This frame joins the arms, legs, batteries and scanner of a folding survey quadcopter. From the point on its top face that lies on the centreline, 127 mm behind the nose face (x aft, z up), four arm roots, 25 mm across and 24 long, lie at z = −16. Their hinge faces stand at (−149.5, ±109) and (151.5, ±96), heading ±120° and ±54°, and each root starts 39 mm inboard of its face. Leg plates bolt to flats at y = ±65 with M3 at x = ±19.5, z = −6 and −29; a scanner rail hangs on M4 at (−52, ±36) and (62, ±36); a 0.8 mm floor plate closes the underside at z = −35. Two battery flanges, 2.5 mm thick, slide in from the tail at y = ±15 to ±17.5, until their front ends stand at x = −39. Each rotor lifts up to 60 N, at most 293 mm beyond its hinge face, and a landing can put 300 N on one skid, 125 mm outside the flat. We need 400 a year, with little money for tooling.

Four arms twist this piece, so I want a closed box. At 400 a year I mill it from solid 6061-T6 rather than pay for a casting die. It is a tray, open below, with a 1.2 mm deck and 1.5 mm walls. Open, its torsion constant is about 150 mm⁴; closed by the floor plate it is about 240,000 mm⁴, before cable holes.

The landing gives 37.5 N m at the flat, about 0.8 kN on each lower M3. Two 1.2 mm cross ribs at x = ±19.5 therefore run from one leg's screw bosses to the other's, notched in the middle for cables. Square stubs, 30 mm wide, leave 2.5 mm beside each 25 mm root bore.

The battery guides are milled on the deck, 3.3 mm high, and flare by 2 mm over their last 10 mm so that a pack finds its way in. Inside corners of 3.2 mm radius suit a 6 mm cutter. Windows in the deck pass cables and air.

CAD program (CadQuery, mm):

```python
"""Frame."""

import math
import cadquery as cq

ARM_Z = 275
DECK_Z = 291
FRONT_MOTOR, REAR_MOTOR = (-296, 363), (302, 303)
FRONT_HEADING, REAR_HEADING = 120, 54
FRONT_ARM, REAR_ARM = 293, 256  # hinge to rotor axis
CLEAR = {2: 2.4, 2.2: 2.6, 2.5: 2.9, 2.9: 3.4, 3: 3.4, 4: 4.5}
STUB_X = 39
ROOT_D = 25
ROOT_L = 24
PASSAGE_X = -75
PASSAGE_D = 21
ROOT_SCREW_X = (-46, -56)
FRAME_H, DECK_T, STUB_W, STUB_H, SIDE_Y, NOSE_X, TAIL_X = 35, 1.2, 30, 31.5, 65, -127, 123
HULL = [(NOSE_X, 38, 6), (-101, SIDE_Y, 6), (101, SIDE_Y, 6), (TAIL_X, 33, 6)]
FLOOR_T, FRAME_WALL, RIB_T, ROOM_R = 0.8, 1.5, 1.2, 3.2  # a screwed floor closes the frame to a box
FRAME_FOOT, ROOM_X, ROOM_Y = FLOOR_T - FRAME_H, (NOSE_X + FRAME_WALL, TAIL_X - FRAME_WALL), SIDE_Y - FRAME_WALL
RIB_X, RIB_BOSS, RIB_NOTCH = 19.5, (3, 50), (30, -10)  # two ribs join the legs' screws; a boss's half width and inner y; the cable notch's half width and roof
RAIL_X_POSTS, RAIL_Y = (-52, 62), 36
RAIL_POSTS = [(x, y) for x in RAIL_X_POSTS for y in (-RAIL_Y, RAIL_Y)]
FLOOR_SCREWS = [(x, s * y) for x, y in ((-98.5, 59.5), (-RIB_X, 53), (RIB_X, 53), (96.5, 59.5)) for s in (-1, 1)]
NOSE_BLOCK = (-110.7, 11.5, -14.5)  # to x, half width, underside: takes the front stay's screws
FRAME_SEAMS, SEAM, STUB_SCREWS = (-33, 33), (1.6, 0.4), [(-44, -10), (-44, 10)]  # x of the seams, their width and depth; screws on each arm's stub
BELLY_SCREWS, STAY_SCREWS = [(86, -40), (86, 40)], [(-114, -7), (-114, 7)]
STAY_NOSE_SCREWS = [(-8, -11), (8, -11)]  # y, z
SHELL_SCREWS, RACK_SCREWS, PILLAR_SCREWS = [(-81, -49), (-81, 49), (-5, 0), (85, 0)], [(-79, -22), (-79, 22)], [(110, -4.5), (110, 4.5)]
PILLAR_PAD = (100, 12, 4)  # from x, half width, thickness of the deck under the lock pillar
DECK_WINDOWS = [((-54.5, 0), 15, 58), ((-97.5, 0), 15, 56)]  # cables, air
GUIDE_X, GUIDE_Y, GUIDE_H, GUIDE_FLARE = (-36, 116), (12, 14.8, 17.7, 20.5), 3.3, (10, 2)  # battery guides; their mouths flare: length, each side
PACK_STOP, STOP_SPUR = (3.4, 13.5, 21, 7.4), (-45, 3.6, 5)  # each pack's stop: thickness, from y, to y, height; the spur that backs it under the deck: from x, half width, depth
KEEPER_SCREWS = [(-33, -13.7), (-33, 13.7)]
KEEPER_POST = (6.4, -14)
SHELL_GATE, GATE_RELIEF = (28, 0), 7  # where the moulded cover on the deck keeps a stub of its gate, and the hole in the deck that clears it
PACK_X = 42
PACK_L = 162
LEG_PLATE_SCREWS = [(x, z) for x in (-RIB_X, RIB_X) for z in (-6, -29)]


def both(side):
    """One side's corners and their mirror image in y."""
    return [*side, *((x, -y, r) for x, y, r in reversed(side))]


def oblong(x0, x1, y0, y1, r=0):
    return [(x0, y0, r), (x1, y0, r), (x1, y1, r), (x0, y1, r)]


def prism(corners, start, end, plane="XY"):
    """A prism through corners (x, y, radius), from one height of the plane to another."""
    points = [cq.Vector(x, y) for x, y, _ in corners]
    profile = cq.Workplane(plane).workplane(offset=start)
    last = None
    for k, (here, (_, _, r)) in enumerate(zip(points, corners)):
        a = (here - points[k - 1]).normalized()
        b = (points[(k + 1) % len(points)] - here).normalized()
        turn = math.atan2(a.cross(b).z, a.dot(b))
        reach = r * abs(math.tan(turn / 2))
        first = here - a * reach
        if last is None:
            profile = profile.moveTo(first.x, first.y)
        elif (first - last).Length > 1e-5:
            profile = profile.lineTo(first.x, first.y)
        last = here + b * reach
        if r:
            middle = here + (b - a).normalized() * (r * (1 / math.cos(turn / 2) - 1))
            profile = profile.threePointArc((middle.x, middle.y), (last.x, last.y))
    return profile.close().extrude(end - start)


def pegs(places, d, start, end, plane="XY"):
    """A cylinder at each place (u, v) of the plane, from one height to another."""
    return cq.Workplane(plane).workplane(offset=start).pushPoints(places).circle(d / 2).extrude(end - start)


ALONG_X = "YZ"  # places are (y, z), heights x
SIDE = "XZ"  # places are (x, z), heights -y


def joint_plane(motor, heading, length, s):
    """The plane of an arm's hinge, seen from the deck; its x runs along the arm."""
    angle = math.radians(s * heading)
    along = cq.Vector(math.cos(angle), math.sin(angle), 0)
    origin = cq.Vector(motor[0], s * motor[1], ARM_Z - DECK_Z) - along * length
    return cq.Plane(origin=origin, xDir=along, normal=(0, 0, 1))


JOINTS = [
    joint_plane(motor, heading, length, s)
    for motor, heading, length in ((FRONT_MOTOR, FRONT_HEADING, FRONT_ARM), (REAR_MOTOR, REAR_HEADING, REAR_ARM))
    for s in (-1, 1)
]


def stub_corners(plane, side_y, end_x):
    """Where an arm's square stub leaves the hull: on the side, its two outer corners, on the end."""
    outer, inner = sorted((plane.toWorldCoords((-STUB_X, s * STUB_W / 2, 0)) for s in (-1, 1)), key=lambda p: -p.y)
    at_side = outer + plane.xDir * ((side_y - outer.y) / plane.xDir.y)
    at_end = inner + plane.xDir * ((end_x - inner.x) / plane.xDir.x)
    return [(at_side.x, at_side.y, 6), (outer.x, outer.y, 2), (inner.x, inner.y, 2), (at_end.x, at_end.y, 6)]


def rib_side(x, way):
    """A bay's corners from the side wall, round the boss, to the rib; way: the side of the rib that the bay is on."""
    half, y = RIB_BOSS
    return [(x + way * half, ROOM_Y, ROOM_R), (x + way * half, y, 3), (x + way * RIB_T / 2, y - 5, ROOM_R)]


def post_web(x):
    """A bay's corners round a post of the belly rail and its web to the side wall."""
    side = [(RIB_T / 2, ROOM_Y, ROOM_R), (RIB_T / 2, RAIL_Y + 10, 9.5), (6.6, RAIL_Y - 4.4, 4.3)]
    return [*((x - u, y, r) for u, y, r in side), *((x + u, y, r) for u, y, r in reversed(side))]


FRAME_BAYS = [[(ROOM_X[0], 37.4, ROOM_R), (-107.2, 56.4, ROOM_R), (-95.4, 56.4, 3), (-93, ROOM_Y, ROOM_R), *post_web(RAIL_X_POSTS[0]), *rib_side(-RIB_X, -1)],
              [*reversed(rib_side(-RIB_X, 1)), *rib_side(RIB_X, -1)],
              [*reversed(rib_side(RIB_X, 1)), *post_web(RAIL_X_POSTS[1]), (85.5, ROOM_Y, ROOM_R), (115.3, 41.6, ROOM_R), (ROOM_X[1], 32.5, ROOM_R)]]


def guide_face(y, way):
    """The corners along a battery guide's working face, which flares toward the tail."""
    (x0, x1), (length, flare_by) = GUIDE_X, GUIDE_FLARE
    return [(x0, y, 0), (x1 - length, y, 0), (x1, y + way * flare_by, 0)]


def on_side(s, corners):
    return [(x, s * y, r) for x, y, r in corners]


def stop_plan():
    """A battery's flange ends its slide against this, 1.4 mm before the battery's plug would reach the floor of its socket."""
    thick, y0, y1, _ = PACK_STOP
    return oblong(PACK_X - PACK_L / 2 - thick, PACK_X - PACK_L / 2, y0, y1, 0.8)


(pad_x, pad_y, pad_t), (block_x, block_y, block_z), spur, rib = PILLAR_PAD, NOSE_BLOCK, STOP_SPUR[1], -RIB_X - RIB_T / 2
plan = both([*reversed(stub_corners(JOINTS[1], SIDE_Y, NOSE_X)), *stub_corners(JOINTS[3], SIDE_Y, TAIL_X)])

frame = prism(plan, -STUB_H, 0)
frame = frame.union(prism(both(HULL), FRAME_FOOT, -STUB_H).intersect(prism(plan, FRAME_FOOT, -STUB_H)))
for bay in FRAME_BAYS:
    frame = frame.cut(prism(both(bay), FRAME_FOOT, -DECK_T))
frame = frame.cut(prism(oblong(-RIB_X - 3, RIB_X + 3, -RIB_NOTCH[0], RIB_NOTCH[0]), FRAME_FOOT, RIB_NOTCH[1]))

for wall, tip, half, z in ((ROOM_X[0], block_x, block_y, block_z), (ROOM_X[1], pad_x, pad_y, -pad_t)):
    block = both([(wall + math.copysign(0.5, wall), half + 4, 0), (wall, half + 4, 0), (wall, half, ROOM_R), (tip, half, 3)])
    frame = frame.union(prism(block, z, -DECK_T))
frame = frame.union(pegs(BELLY_SCREWS + STAY_SCREWS, 6.4, FRAME_FOOT, -DECK_T))
frame = frame.union(pegs(KEEPER_SCREWS, *KEEPER_POST, -DECK_T))

for s in (-1, 1):
    frame = frame.union(prism(on_side(s, stop_plan()), 0, PACK_STOP[3]))
    spur_plan = both([(STOP_SPUR[0], spur, 2), (rib, spur, ROOM_R), (rib, spur + 4, 0), (-RIB_X, spur + 4, 0)])
    frame = frame.union(prism(spur_plan, -STOP_SPUR[2], -DECK_T).translate((0, s * KEEPER_SCREWS[1][1], 0)))
    for back, face, way in ((GUIDE_Y[0], GUIDE_Y[1], -1), (GUIDE_Y[3], GUIDE_Y[2], 1)):
        guide = [*guide_face(face, way), (GUIDE_X[1], back, 0), (GUIDE_X[0], back, 0)]
        frame = frame.union(prism(on_side(s, guide), 0, GUIDE_H))
    frame = frame.cut(pegs(LEG_PLATE_SCREWS, 3, s * SIDE_Y, s * (SIDE_Y - 8), SIDE))
    for x in FRAME_SEAMS:
        frame = frame.cut(prism(oblong(x - SEAM[0] / 2, x + SEAM[0] / 2, -FRAME_H, 1), s * SIDE_Y, s * (SIDE_Y - SEAM[1]), SIDE))

for (x, y), length, width in DECK_WINDOWS:
    frame = frame.cut(prism(oblong(x - length / 2, x + length / 2, y - width / 2, y + width / 2, 5.5), -DECK_T, 0))

floor = -STUB_X - ROOT_L - 0.5
seat = [(-STUB_X, 0), (-STUB_X, ROOT_D / 2 + 0.5), (-STUB_X - 0.5, ROOT_D / 2), (floor, ROOT_D / 2), (floor, PASSAGE_D / 2), (PASSAGE_X, PASSAGE_D / 2), (PASSAGE_X, 0)]
for k, plane in enumerate(JOINTS):
    frame = frame.cut(cq.Workplane(plane).polyline(seat).close().revolve(360, (0, 0, 0), (1, 0, 0)))
    frame = frame.cut(pegs([(ROOT_SCREW_X[k // 2], 0)], 3, -20, -8, plane))
    frame = frame.cut(pegs(STUB_SCREWS, 2, DECK_Z - ARM_Z, DECK_Z - ARM_Z - 5.5, plane))

frame = frame.cut(pegs(RAIL_POSTS, 4, FRAME_FOOT, 12 - FRAME_H))
frame = frame.cut(pegs(KEEPER_SCREWS, 3, KEEPER_POST[1], KEEPER_POST[1] + 9))
frame = frame.cut(pegs(BELLY_SCREWS + STAY_SCREWS + FLOOR_SCREWS, 3, FRAME_FOOT, 9 - FRAME_H))
frame = frame.cut(pegs(SHELL_SCREWS + RACK_SCREWS + PILLAR_SCREWS, CLEAR[3], -pad_t, 0))
frame = frame.cut(pegs([SHELL_GATE], GATE_RELIEF, -DECK_T, 0))
frame = frame.cut(pegs(STAY_NOSE_SCREWS, 3, NOSE_X, NOSE_X + 9, ALONG_X))

result = frame
```
